This piece holds a 1,360 kg robot arm to the floor of an oily moulding hall and lets its cables in from behind; 1,500 are needed a year. Measured from the floor under the upright turning axis, x forward, it meets eight M24 bolts at x = ±155 and ±225, y = ±307 (40 mm guide sleeves, 10 deep, at 225/-307 and -225/307), a gearbox face at z = 227 with a 330 mm spigot 5 deep and twelve M16 threads on a 290 circle, a 110 mm cable sleeve on the axis, fitted from below with six M6 on 134, a bottom plate at z = 16 with four M6 on 512, and a connector plate at x = -420 with M6 screws 222 x 110 apart round z = 84. A hood over that plate is held by three M8 from above at x = -400, y = 0 and ±80, z = 165. The gearbox drains its oil through a 10 mm hole at 0/140, and an earth wire needs an M6 thread inside. The base takes 14 kN m of tilting, 10.6 kN m of twist, and 107 kN sideways at z = 262 on a 55 mm stop pin at x = -330.

The load comes down on a 330 mm ring and must spread to bolts 614 mm apart, with room inside for the cables. A hollow bell does both, so I cast it in ductile iron over a sand core and mill only the seats.

The deck is 17 mm thick and blends into the bell with a 40 mm radius. The gearbox flange is 30 mm thick, and its screws go in from below. Each foot leaves 40 mm of iron under the floor bolts' washers, but 30 mm over the two guide sleeves.

A tunnel runs out behind for the lines. The stop pin's socket hangs in it, 92 mm square round the 55 mm bore, which leaves 18.5 mm of wall over most of its height. The pin sits 90 mm deep, and a cross rib on the tunnel's roof backs the socket. A pocket round its mouth gives the pin room to bend. An M10 set screw from behind holds it, so a bent pin can be changed.

Four M12 threads in the deck take lifting eyes. They are for the base alone, never the whole robot: on slanting slings an M12 eye bolt holds 240 kg, so four hold 960 kg at most, and the robot weighs 1,360.

CAD program (CadQuery, mm):

```python
"""Base."""

import math
import cadquery as cq

DRAFT, STOCK, LEAD = 2, 3, 0.8  # on castings; lead-in of seats
PITCH = {3: 0.5, 4: 0.7, 5: 0.8, 6: 1, 8: 1.25, 10: 1.5, 12: 1.75, 16: 2, 20: 2.5}
CLEAR = {3: 3.4, 4: 4.5, 5: 5.5, 6: 6.6, 8: 9, 10: 11, 12: 13.5, 16: 17.5, 20: 22}
HEAD = {3: (5.5, 2.5), 4: (7, 3), 5: (8.5, 4), 6: (10, 5), 8: (13, 6), 10: (16, 8), 12: (18, 10), 16: (24, 14)}  # ISO 4762: across, key
PLUG, PLUG_PITCH = 12, 1.5  # DIN 906 oil plugs, which seal in the thread
MARK = (4, 2)
GEARBOX_CARRIER, GEARBOX_OUTPUT = 330, (290, 12, 16)
BASE_HIGH, BASE_DECK, BASE_WALL, BASE_RIM, FOOT_HIGH = 227, 88, 17, 4, 42
BASE_PLAN = [(-240, -250, 110), (175, -215, 145), (-120, 0, 500), (175, 215, 145), (-240, 250, 110)]
FEET, FOOT_HOLE, FOOT_PITCH, FOOT_SLEEVE = (380, 614), 30, 70, (40, 10)  # for M24 floor bolts, two of them in guide sleeves
BASE_EYES = [(310, 110), (310, -110), (-290, 190), (-290, -190)]
TUNNEL_END, TUNNEL_HALF, TUNNEL_HIGH = -420, 125, 165
PANEL_Z, PANEL_SCREWS = 84, (222, 110)
BOTTOM_Z, BOTTOM_SCREWS = 16, (512, 4, 45)  # the plate on which the loops of axis 1 lie, clear of the floor
HOOD_SCREWS = [(-400, y) for y in (-80, 0, 80)]
STOP_RADIUS = 330
STOP_PIN = 55
STOP_FLOOR = 80
STOP_SEAT = 170
STOP_BOSS, STOP_BOSS_TOP, STOP_ROOM = (236, 104), 190, (110, 70)  # the rib across the tunnel's roof, and the pocket in which the pin bends
STOP_SOCKET, STOP_LOCK, BASE_DRAIN = 92, 122, (140, 212)  # the socket hangs in the tunnel; the pin stands on the rim of its cored hole
EARTH = (3 - STOP_RADIUS - STOP_SOCKET / 2, -20, 84)  # the earth screw stands on the socket's back, and faces the tunnel's mouth
SLEEVE = 110
SLEEVE_SCREWS = (134, 6)
DRUM = 584
SPIGOT = 5


def polar(r, angle, at=(0, 0)):
    return (at[0] + r * math.cos(math.radians(angle)), at[1] + r * math.sin(math.radians(angle)))


def ring(d, count, start=0, at=(0, 0)):
    """Evenly spaced places on a pitch circle."""
    return [polar(d / 2, start + 360 * k / count, at) for k in range(count)]


def grid(across, high, at=(0, 0)):
    """The corners of a rectangle, anticlockwise."""
    return [(at[0] + i * across / 2, at[1] + j * high / 2) for i, j in ((-1, -1), (1, -1), (1, 1), (-1, 1))]


def top(z, x=0, y=0):
    """A sketch plane that looks up; its axes are x and y."""
    return cq.Plane((x, y, z), (1, 0, 0), (0, 0, 1))


def front(x, y=0, z=0):
    """A sketch plane that looks toward +x; its axes are y and z."""
    return cq.Plane((x, y, z), (0, 1, 0), (1, 0, 0))


def belt(wheels, z, grow=0):
    """The outline that a belt takes anticlockwise round circles (x, y, r), at height z."""
    wheels = [(x, y, r + grow) for x, y, r in wheels]
    pairs = list(zip(wheels, wheels[1:] + wheels[:1]))
    normals = [math.degrees(math.atan2(b[1] - a[1], b[0] - a[0]) - math.acos((a[2] - b[2]) / math.dist(a[:2], b[:2])))
               for a, b in pairs]
    path = cq.Workplane("XY", origin=(0, 0, z)).moveTo(*polar(wheels[0][2], normals[-1], wheels[0]))
    for k, (a, b) in enumerate(pairs):
        wrap = (normals[k] - normals[k - 1]) % 360
        path = path.threePointArc(polar(a[2], normals[k - 1] + wrap / 2, a), polar(a[2], normals[k], a))
        path = path.lineTo(*polar(b[2], normals[k], b))
    return path.close()


def oblong(x0, x1, y0, y1, r):
    """The wheels of a rectangle with round corners."""
    return [(x0 + r, y0 + r, r), (x1 - r, y0 + r, r), (x1 - r, y1 - r, r), (x0 + r, y1 - r, r)]


def slot(x, y, angle, length, width):
    return [(*p, width / 2) for p in ring(length - width, 2, angle, (x, y))]


def slab(wheels, low, high):
    """An outline extruded from low to high."""
    return belt(wheels, low).extrude(high - low)


def lump(wheels, low, high, radii=(0, 0), widest=None, grow=0, draft=DRAFT):
    """A cast body: the outline holds at widest (low if left out) and leans in from there; radii round its two ends."""
    widest = low if widest is None else widest
    lean = math.tan(math.radians(draft))
    sections = [belt(wheels, h, grow - abs(h - widest) * lean).val() for h in sorted({low, high, widest})]
    body = cq.Workplane(obj=cq.Solid.makeLoft(sections, True))
    for end, r in zip(("<Z", ">Z"), radii):
        if r:
            body = body.faces(end).edges().fillet(r)
    return body


def turned(profile, plane):
    """A body of revolution about the plane's normal, from (diameter, height) or (diameter, height, corner radius)."""
    points = [cq.Vector(p[0] / 2, p[1], 0) for p in profile]
    path = cq.Workplane(cq.Plane(plane.origin, plane.xDir, plane.yDir * -1)).moveTo(points[0].x, points[0].y)
    for k in range(1, len(points)):
        here = points[k]
        if len(profile[k]) == 2:
            path = path.lineTo(here.x, here.y)
            continue
        r = profile[k][2]
        u, v = (points[k - 1] - here).normalized(), (points[(k + 1) % len(points)] - here).normalized()
        half = math.acos(u.dot(v)) / 2
        start, end = here + u * (r / math.tan(half)), here + v * (r / math.tan(half))
        middle = here + (u + v).normalized() * (r / math.sin(half) - r)
        path = path.lineTo(start.x, start.y).threePointArc((middle.x, middle.y), (end.x, end.y))
    return path.close().revolve(360, (0, 0, 0), (0, 1, 0))


def boss(plane, d, high, edge=3, draft=DRAFT):
    """A drafted round boss, d across at its top, which is high over the plane."""
    foot = d + 2 * abs(high) * math.tan(math.radians(draft))
    return turned([(0, 0), (foot, 0), (d, high, edge) if edge else (d, high), (0, high)], plane)


def cutter(plane, places, wall, way=1):
    """The solids that a machined feature takes away, turned from (diameter, height); way -1 works from the plane's back."""
    tool = turned([(d, way * h) for d, h in [(0, wall[0][1]), *wall]], plane).val()
    return cq.Workplane(plane).newObject(
        [tool.moved(cq.Location(plane.toWorldCoords(p) - plane.origin)) for p in places])


def spot_face(plane, d, way=1, places=((0, 0),), over=8):
    """A round face."""
    return cutter(plane, places, [(d, over), (d, 0), (0, 0)], way)


def bore(plane, d, depth, way=1, places=((0, 0),), lead=LEAD):
    """An H7 seat with a lead-in, in a face that is already machined."""
    return cutter(plane, places, [(d + 2 * lead, 0), (d, -lead), (d, -depth), (0, -depth)], way)


def cord(d):
    return 1.5 if d < 200 else 2


def sealed_bore(plane, d, depth, way=1):
    """A pilot whose chamfer takes an O-ring; the flange squeezes it by 18 %."""
    return bore(plane, d, depth, way, lead=1.4 * cord(d))


def drill(plane, places, d, depth, way=1, over=0, pointed=False):
    return cutter(plane, places, [(d, over), (d, -depth), (0, -depth - (0.3 * d if pointed else 0))], way)


def tap(plane, places, d, depth, way=1, over=0, through=False, pitch=None):
    if through:
        return drill(plane, places, d, depth, way, over)
    pitch = pitch or PITCH[d]
    core, end = d - pitch, -depth - 3 * pitch
    return cutter(plane, places, [(d, over), (d, -depth), (core, -depth), (core, end), (0, end)], way)


def recess(x, y, grow):
    return oblong(x - 75 - grow, x + 75 + grow, *sorted((math.copysign(abs(y) - 45 - grow, y), 1.5 * y)), 40 + grow)


# the outer form of the casting
cone = turned([(0, 80), (600, 80), (500, 100, 60), (440, 150, 60), (384, 180, 40), (378, BASE_HIGH + SPIGOT + STOCK),
               (0, BASE_HIGH + SPIGOT + STOCK)], top(0))
form = (
    lump(BASE_PLAN, BASE_RIM, BASE_DECK, (0, 24))
    .union(cone)
    .edges(cq.selectors.NearestToPointSelector((0, 0, BASE_DECK)))
    .fillet(40)
    .union(lump(oblong(TUNNEL_END - 30, -100, -TUNNEL_HALF - 4, TUNNEL_HALF + 4, 24), BASE_RIM, TUNNEL_HIGH, (0, 14)))
    .union(lump(slot(-STOP_RADIUS, 0, 90, *STOP_BOSS), TUNNEL_HIGH - 15, STOP_BOSS_TOP, (0, 6)))
)
for x, y in grid(*FEET):
    form = form.cut(lump(recess(x, y, 0), FOOT_HIGH, 120, (8, 0), draft=-5))
    form = form.union(lump(slot(x, y, 0, 130, 66), -STOCK, BASE_RIM, widest=BASE_RIM))

# its core
core = lump(BASE_PLAN, -40, BASE_DECK - BASE_WALL, (0, 12), BASE_RIM, -BASE_WALL - 2)
for x, y in grid(*FEET):
    core = core.cut(slab(recess(x, y, BASE_WALL + 4), -50, 100))
core = (
    core
    .union(turned([(0, 60), (484, 60), (478, 92, 20), (420, 140, 50), (352, 172, 20), (346, BASE_HIGH - 30 - STOCK, 8),
                   (SLEEVE - 8, BASE_HIGH - 30 - STOCK), (SLEEVE - 12, BASE_HIGH + 50), (0, BASE_HIGH + 50)], top(0)))
    .union(lump(oblong(TUNNEL_END - 50, -120, 25 - TUNNEL_HALF, TUNNEL_HALF - 25, 24), -38, TUNNEL_HIGH - 20, (0, 10), BASE_RIM))
    .union(
        cq.Workplane("XZ", origin=(0, 140, 0))
        .polyline([(TUNNEL_END - 70, -36), (TUNNEL_END, -36), (TUNNEL_END, TUNNEL_HIGH + 12), (TUNNEL_END - 62, TUNNEL_HIGH + 12)])
        .close()
        .extrude(280)
    )
)
for p in ring(*BOTTOM_SCREWS):
    core = core.cut(boss(top(BASE_DECK, *p), 20, BOTTOM_Z - STOCK - BASE_DECK, 2))
socket = STOP_SOCKET / 2
core = (
    core
    .cut(slab(oblong(-STOP_RADIUS - socket, -STOP_RADIUS + socket, -socket, socket, 16), STOP_FLOOR - 10, TUNNEL_HIGH))
    .union(boss(top(STOP_FLOOR - 20, -STOP_RADIUS), STOP_PIN - 14, STOP_BOSS_TOP - STOP_FLOOR + 55, 0, 1.1))
)

cuts = []
for x, y in grid(*FEET):
    bolts = ring(FOOT_PITCH, 2, 0, (x, y))
    cuts += [
        # foot
        slab(slot(x, y, 0, 160, 96), -8, 0),
        # washer seats and floor bolts
        spot_face(top(FOOT_HIGH - 2), 50, places=bolts),
        drill(top(FOOT_HIGH - 2), bolts, FOOT_HOLE, FOOT_HIGH - 2),
    ]

gearbox_face = top(BASE_HIGH - 30)
circle, count, size = GEARBOX_OUTPUT
gearbox_screws = ring(circle, count, 180 / count)
drain_at = cq.Plane((0, 189, BASE_DRAIN[1]), (1, 0, 0), (0, 1, 0))
cuts += [
    # guide sleeve seats
    bore(top(0), *FOOT_SLEEVE, -1, grid(FEET[0] + FOOT_PITCH, FEET[1])[1::2]),
    # bottom plate posts and screws
    spot_face(top(BOTTOM_Z), 24, -1, ring(*BOTTOM_SCREWS)),
    tap(top(BOTTOM_Z), ring(*BOTTOM_SCREWS), 6, 12, -1),
    # crown and gearbox pilot
    spot_face(top(BASE_HIGH + SPIGOT), 410),
    bore(top(BASE_HIGH + SPIGOT), GEARBOX_CARRIER, SPIGOT),
    # sleeve face, seat and screws
    spot_face(gearbox_face, 160, -1),
    sealed_bore(gearbox_face, SLEEVE, 32, -1),
    tap(gearbox_face, ring(*SLEEVE_SCREWS), 6, 14, -1),
    # gearbox screws and their seats
    drill(gearbox_face, gearbox_screws, CLEAR[size], 30, -1, 8),
    spot_face(gearbox_face, math.ceil(HEAD[size][0]) + 2, -1, gearbox_screws),
    # stop pin pocket, socket and screw
    slab(slot(-STOP_RADIUS, 0, 90, *STOP_ROOM), STOP_SEAT, STOP_BOSS_TOP + 1),
    bore(top(STOP_SEAT, -STOP_RADIUS), STOP_PIN, STOP_SEAT - STOP_FLOOR),
    tap(front(-STOP_RADIUS - STOP_SOCKET / 2), [(0, STOP_LOCK)], 10, (STOP_SOCKET - STOP_PIN) / 2 + 1, -1, through=True),
    # zero mark
    drill(top(STOP_BOSS_TOP), [(2 - DRUM / 2, 0)], *MARK, over=2, pointed=True),
    # drain, and the thread of its plug
    drill(top(BASE_HIGH), [(0, BASE_DRAIN[0])], 12, BASE_HIGH - BASE_DRAIN[1] + 6, pointed=True),
    drill(drain_at, [(0, 0)], 10, drain_at.origin.y - BASE_DRAIN[0], over=2, pointed=True),
    tap(drain_at, [(0, 0)], PLUG, PLUG, over=2, pitch=PLUG_PITCH),
    # earth seat and screw
    slab(oblong(EARTH[0] - 24, EARTH[0], -56, 56, 11), EARTH[2] - 16, EARTH[2] + 14),
    tap(front(*EARTH), [(0, 0)], 6, 12, -1),
    # lifting eyes
    tap(top(BASE_DECK), BASE_EYES, 12, BASE_WALL + 1, through=True),
    # hood screws
    tap(top(TUNNEL_HIGH), HOOD_SCREWS, 8, 21, through=True),
    # plate screws
    tap(front(TUNNEL_END), grid(*PANEL_SCREWS, (0, PANEL_Z)), 6, 14, -1),
]

base = form.cut(core, clean=False)
for cut in cuts:
    base = base.cut(cut, clean=False)

result = base
```
